Four small wheels on a carriage lift a painted aluminium band clear as they run along under it, and 800 are needed a year. Each turns on a 624 ball bearing, 13 outside and 5 wide, whose axis lies 9 below the band. Taking the bearing's inboard face as datum, the shaft has a 6 mm collar that thickens to 8 mm at 2 inboard, while a retaining clip 7 in diameter sits 6.5 outboard. The pocket round the wheel is 22 long. Speed is 2.5 m/s, the load only a few newtons, and the carriage may run 50 K above room temperature.

At 2.5 m/s an 18 mm wheel makes about 2,650 rpm against paint, so the tread should be soft and quiet: an acetal tyre pressed over the bearing. At 800 a year it is turned, bored and parted from rod in one chucking, and needs no mould.

Heat decides the fit. The bore is 12.92, an interference of 0.08. Warmed by 50 K, acetal outgrows the steel ring by about 0.06, so little grip remains. The bearing therefore sits between a lip of 11 bore inboard and a bead 0.2 high outboard, which snaps over the ring and holds when the press fit no longer does.

The tyre is 7 wide, 1 more than the bearing on each side. The lip stays clear of the shaft's 8 mm shoulder, and the outer rim ends 0.5 short of the clip. Edges have 0.3 chamfers, so they don't mark the band.

The part in FreeCAD (millimetres):

```python
"""Roller. A tyre pressed over the bearing, which then lies between lip and bead.

z = 0 is the tyre's outboard face and z runs inboard; the bearing's inboard face lies at z = 6.
"""

import FreeCAD as App
import Part
from FreeCAD import Vector

LEAD_IN = 0.3
ROLLER_D = 18
ROLLER_W = 7
ROLLER_LIP_D = 11
ROLLER_PRESS = 0.08
ROLLER_RIM, ROLLER_BEAD = 1, 0.2  # a bead behind the bearing keeps the tyre on when it is warm
BEARING_D = 13
BEARING_W = 5

seat = (BEARING_D - ROLLER_PRESS) / 2
bead, lip, floor = seat - ROLLER_BEAD, ROLLER_LIP_D / 2, ROLLER_RIM + BEARING_W
outer = ROLLER_D / 2
profile = [(bead + LEAD_IN, 0), (bead, LEAD_IN), (bead, ROLLER_RIM / 2), (seat, ROLLER_RIM), (seat, floor),
           (lip, floor), (lip, ROLLER_W), (outer - LEAD_IN, ROLLER_W), (outer, ROLLER_W - LEAD_IN),
           (outer, LEAD_IN), (outer - LEAD_IN, 0)]
points = [Vector(x, 0, z) for x, z in profile]
section = Part.Face(Part.makePolygon(points + points[:1]))
roller = section.revolve(Vector(0, 0, 0), Vector(0, 0, 1), 360)

result = roller
Part.show(result)
```
